A wheeled equipment stand needs a rail along each side of its base, 400 a year, joining a front and a rear cross member that are 470 mm apart and 25 mm high. Measured from its front end, a 30 × 25 mm post stands on it with its centre at 82.5 mm and presses down with up to 370 N, half the machine's weight when it rocks on two wheels. Two floor rails, 30 mm wide and 25 high, butt against its inner face at 15 and 320 mm. All these joints are permanent, the tops are flush, and the stand lives in a wet-process room that is wiped down.

The joints are permanent and the room is wet, so I choose 304 stainless tube, TIG-welded and then passivated. Each rail is sawn square to 470 mm.

The section is 30 × 25 × 2 mm. The 30 mm width matches the post's foot, and the 25 mm height brings the tops flush. Taken as a beam resting on the two cross members, it sees 370 × 82.5 × 387.5 / 470 = 25,200 N mm. Over a section modulus of about 1,440 mm³ that is 17.5 MPa, so strength does not call for a thicker wall. The 2 mm wall also suits the TIG welds.

Welding closes both ends. One 3 mm hole through a single wall, halfway along, lets the heated air out; without it the last weld would blow. Each rail is welded in with this hole toward the floor, so that no water runs in when the stand is wiped down. Nothing bolts to this rail, so it has no other holes.

CAD program (OpenSCAD, mm):

```openscad
// Base side rail, drawn standing on its front end: z runs toward the rear, and -y is the underside.

$fn = 96;

DEPTH = 430;
STAND_W = 30;  // tube of the stand
STAND_H = 25;
TUBE_R = 3;
TUBE_WALL = 2;
VENT_D = 3;  // lets the air out of a tube that is welded shut
BASE_FRONT = -100;

width = STAND_W;
height = STAND_H;
length = DEPTH - BASE_FRONT - 2 * STAND_W;

eps = 0.01;

module rectangle_rounded(w, h, r) {
    offset(r = r)
        square([w - 2 * r, h - 2 * r], center = true);
}

difference() {
    linear_extrude(length)
        difference() {
            rectangle_rounded(width, height, TUBE_R);
            rectangle_rounded(width - 2 * TUBE_WALL, height - 2 * TUBE_WALL, TUBE_R - TUBE_WALL);
        }
    // vent
    translate([0, -height / 2 - eps, length / 2])
        rotate([-90, 0, 0])
            cylinder(d = VENT_D, h = TUBE_WALL + 2 * eps);
}
```
